Job: carry a toy robot's arm on its body and turn with it. Distances run outward along the shaft from the toy's centre plane.

- Body wall: from 19.0 to 21.0 mm, in two halves that close round the shaft in a 5.8 mm seat. The shaft must not come out.
- Arm socket: also in two halves. Its inner wall, from 21.3 to 23.7 mm, closes on a hexagonal opening 5.33 mm across corners and must not slip or pull off. Behind it, 7 mm across is free to 25 mm.
- Inside the body an O-ring 4 × 2 drives the shaft through a cup with a 7.2 mm bore from 15 to 18 mm and a 4.2 mm hole from 12.2 to 15 mm. The torque is limited to about 50 N mm.
- A child's 50 N pull on the hand bends the shaft with 880 N mm at 21.3 mm. The socket then tilts and leans on the body's flat side, which helps to carry it.
- 400,000 a year, at toy cost.

Since both neighbours close from two sides, the shaft can have a head and a flange and needs no clip. One acetal moulding gives every step; turning steel with a hexagon would cost far more at this volume.

From the inside out come a 4 mm spigot for the O-ring, a 7.8 mm flange that laps the seat by 1 mm all round, and a 5.6 mm journal with 0.2 mm of play. Then follows a hexagon 5.4 mm across corners, slightly over the socket's size so that it is gripped without play, and a 6.6 mm head behind the socket's wall. The flange's inner edge has a 0.7 mm chamfer to clear the cup's mouth.

The hexagon is the weak section. Alone it would see 880 / 10.7 = 82 MPa, above acetal's 65, so it depends on the socket leaning on the body. I estimate up to 39 MPa then and 64 with the arm raised. That is too close to leave untested.

The mould parts through the axis and two corners of the hexagon, and the gate is on the free inner end.

CAD program (build123d, mm):

```python
"""Shoulder shaft. Spigot for the O-ring, flange, journal, and the hexagon and head that the arm socket closes over."""

import math
from build123d import *

PLAY = 0.1
LEAD_IN = 0.3  # chamfer of bores, pins and shafts
RUN = 0.2  # clearance on a diameter, and the float of what runs between two faces
WEB_X = (12.2, 14.2)
SIDE_X = 21
CAP_X = 21.3
SHOULDER_SHAFT_D = 4
CHEEK, CAP_CHEEK = 2, 2.4  # walls of body and arm socket round the shaft
SHAFT_JOURNAL_D, SHAFT_HEXAGON = 5.6, 5.4  # they bear the bending of a pulled arm; the hexagon across its corners
SHAFT_HEAD_D, SHAFT_FLANGE_D, SHAFT_FLANGE, SHAFT_FLANGE_CHAMFERS = 6.6, 7.8, 1.1, (0.7, 0.2)  # the larger chamfer lies in the cup's mouth
SHAFT_FLANGE_X = SIDE_X - CHEEK - RUN - SHAFT_FLANGE

key, head = SIDE_X + RUN, CAP_X + CAP_CHEEK + PLAY
with BuildPart() as shaft:
    for d, end in ((SHOULDER_SHAFT_D, WEB_X[0] + 2 * RUN), (SHAFT_JOURNAL_D, key)):
        with BuildSketch(Plane.XY.offset(SHAFT_FLANGE_X)):
            Circle(d / 2)
        extrude(amount=end - SHAFT_FLANGE_X)
    chamfer(shaft.edges().group_by(Axis.Z)[0], 0.4)
    with BuildSketch(Plane.XY.offset(key)):
        RegularPolygon(SHAFT_HEXAGON / 2, 6)
    extrude(amount=head - key)
    for x, d, chamfers in ((SHAFT_FLANGE_X, SHAFT_FLANGE_D, SHAFT_FLANGE_CHAMFERS), (head, SHAFT_HEAD_D, (LEAD_IN, LEAD_IN))):
        with BuildSketch(Plane.XY.offset(x)):
            Circle(d / 2)
        extrude(amount=SHAFT_FLANGE)
        for end, size in zip((0, -1), chamfers):
            chamfer(shaft.edges().filter_by(GeomType.CIRCLE).filter_by(lambda e: math.isclose(e.radius, d / 2)).sort_by(Axis.Z)[end], size)

result = shaft.part
```
